Two identical arms join a centrifuge's lid to its hinge and stop it at 80° open. That makes 4,000 a year.

Take y rearward and z upward from the hinge axis, with the lid shut. Each arm stands on a 2 mm steel plate whose top is at z -25.5 and ends at y -20; slots of 12.3 x 5.3 mm wait at y -310 and -45. Between the arms the plate turns up into a flange for the lid's springs, at y -18 to -16 and up to z 10; its ends are welded to the arms. The arm turns on a 9.95 mm rod, in a space 6 mm wide between a fixed ear and a clip. The stop is a fixed 8 mm bar, 18 mm straight below the axis.

The lid's cover leaves 14 mm above the axis, only 11.5 mm from y 14 rearward, where its rear wall crosses the arm, and 25 mm above the plate at the front. Behind the axis, 26 mm are free throughout the swing.

Someone may lean on the open lid with 100 N, 357 mm from the axis. The air is damp.

Leaning on the open lid makes 100 x 0.357 = 36 N m, or 18 N m an arm. The stop bar is only 18 mm from the axis, so it pushes back with 1.0 kN on each tail. I cut it by laser from 5 mm S355.

The tail is 10.6 mm deep where it leaves the hub, 6.7 mm from the bar's push: 1,008 x 6.7 / 94 = 72 MPa, before the corner there raises it. The bar lands in a round seat instead of on an edge.

The bar passes 14 mm from the axis. A square corner under the hub, 15.6 mm out, would hit it, so I round it to 9.5 mm.

Forward, the arm is a rib along the plate, growing from 6 mm at the tip to about 14 mm high 80 mm from the axis, as the moment does. Two tabs locate it for welding; zinc plating follows.

The model, in FreeCAD:

```python
"""Hinge arm, drawn flat: from the hinge axis x runs rearward, y upward and z through the sheet."""

import FreeCAD as App
import Part
from FreeCAD import Vector
from math import cos, radians, sin, tan

SHEET = 2
DECK = 225
PLATE = DECK + 18.5
PLATE_REAR = 94
HINGE_Y, HINGE_Z, LID_OPEN, ROD_D = 110, 271, 80, 10
BAR_D = 8
BAR_DROP = 18
ARM_T, ARM_TAB, ARM_TABS = 5, 12, (-200, 65)
LOCK_Y = -240


def sind(a):
    return sin(radians(a))


def cosd(a):
    return cos(radians(a))


def outline(*corners):
    """A face through corners (u, v) or (u, v, radius)."""
    points = [Vector(c[0], c[1], 0) for c in corners]
    bends = []
    for i, c in enumerate(corners):
        p = points[i]
        if len(c) == 2:
            bends.append((p,))
            continue
        r = c[2]
        a = (points[i - 1] - p).normalize()
        b = (points[(i + 1) % len(points)] - p).normalize()
        half = a.getAngle(b) / 2
        middle = p + (a + b).normalize() * (r / sin(half) - r)
        bends.append((p + a * (r / tan(half)), middle, p + b * (r / tan(half))))
    edges = []
    for i, bend in enumerate(bends):
        edges.append(Part.LineSegment(bends[i - 1][-1], bend[0]).toShape())
        if len(bend) == 3:
            edges.append(Part.Arc(*bend).toShape())
    return Part.Face(Part.Wire(edges))


foot, front, rear = PLATE + SHEET - HINGE_Z, LOCK_Y + 15 - HINGE_Y, PLATE_REAR - 2 * SHEET - HINGE_Y
bar = Vector(BAR_DROP * sind(LID_OPEN), -BAR_DROP * cosd(LID_OPEN) - 0.1, 0)

arm = outline((front, foot), (rear, foot), (-8, -11, 4), (11, -11, 9.5), (11, bar.y + 2.6), (BAR_DROP + 2, bar.y + 2.6), (BAR_DROP + 2, 10, 3), (rear, 10, 10), (-80, foot + 14, 30), (front, foot + 6, 3)).extrude(Vector(0, 0, ARM_T))

tab_h = 2 * SHEET - 0.6
tabs = [Part.makeBox(ARM_TAB, tab_h, ARM_T, Vector(y - HINGE_Y - ARM_TAB / 2, foot - tab_h / 2, 0)) for y in ARM_TABS]
arm = arm.multiFuse(tabs).removeSplitter()

arm = arm.cut(Part.makeCylinder(ROD_D / 2 + 0.125, ARM_T + 2, Vector(0, 0, -1)))
arm = arm.cut(Part.makeCylinder(BAR_D / 2 + 0.1, ARM_T + 2, bar - Vector(0, 0, 1)))

result = arm
Part.show(result)
```
